Needed: the flat cover of a cooling fan that turns with a drone motor, at up to 2,150 rpm.

- It rests on the rotor's hub, 80 mm across, and on a ring of vanes from 150 to 187 mm diameter. Both are at one height.
- M3 screws hold it: four on a 155 mm circle at 45, 135, 225 and 315 degrees, and two on a 71 mm circle at 90 and 270.
- A propeller seat passes through its middle. The seat is a hexagon with 5 mm corner radii, centred on a 60 mm circle at 0, 60, 120 degrees and so on.
- Air must not escape upward between hub and vanes.
- Crews lift it off for service, so it must bear handling.
- Rain, wash water and grit.
- Quantity: 1,000 a year.

Every face it touches is at one height, so a flat blank will do, with no bends. I cut it by laser from 1.52 mm 6061-T6 sheet and anodise it. The sheet spans 35 mm between hub and vanes, and metal takes handling there better than a thin moulding.

The outside is 190 mm, just past the vanes' ends, so they are covered over their whole length.

The middle hole repeats the seat's hexagon with 0.3 mm of play all round. The seat can then be taken off and put back without moving the disc, and little air leaks. A round hole would have to clear the hexagon's corners at 70 mm, and would run into the two inner screws. With the hexagon those screws lie beside its flats, and 2.5 mm of metal remains between hole and hole.

All six screw holes are 3.4 mm.

CAD program (CadQuery, mm):

```python
"""Fan disc."""

import math
import cadquery as cq

CLEAR = {2.5: 2.9, 3: 3.4, 4: 4.5, 5: 5.5, 6: 6.6, 8: 9}
FAN_D, FAN_T, FAN_SCREW_R, FAN_INNER_SCREW_R, FAN_HOLE_PLAY = 190, 1.52, 77.5, 35.5, 0.3
SEAT_CORNER = 5
PROP_PCD = 60


def polar(diameter, angles):
    return [(diameter / 2 * math.cos(math.radians(a)), diameter / 2 * math.sin(math.radians(a))) for a in angles]


def fan_screws():
    return polar(2 * FAN_SCREW_R, range(45, 360, 90))


def fan_inner_screws():
    return polar(2 * FAN_INNER_SCREW_R, (90, 270))


def seat(height, play=0.0):
    return cq.Workplane("XY").polygon(6, PROP_PCD).offset2D(SEAT_CORNER + play).extrude(height)


disc = (
    cq.Workplane("XY")
    .circle(FAN_D / 2)
    .extrude(FAN_T)
    .cut(seat(FAN_T, FAN_HOLE_PLAY))
    .faces(">Z")
    .workplane(origin=(0, 0, FAN_T))
    .pushPoints(fan_screws() + fan_inner_screws())
    .hole(CLEAR[3])
)

result = disc
```
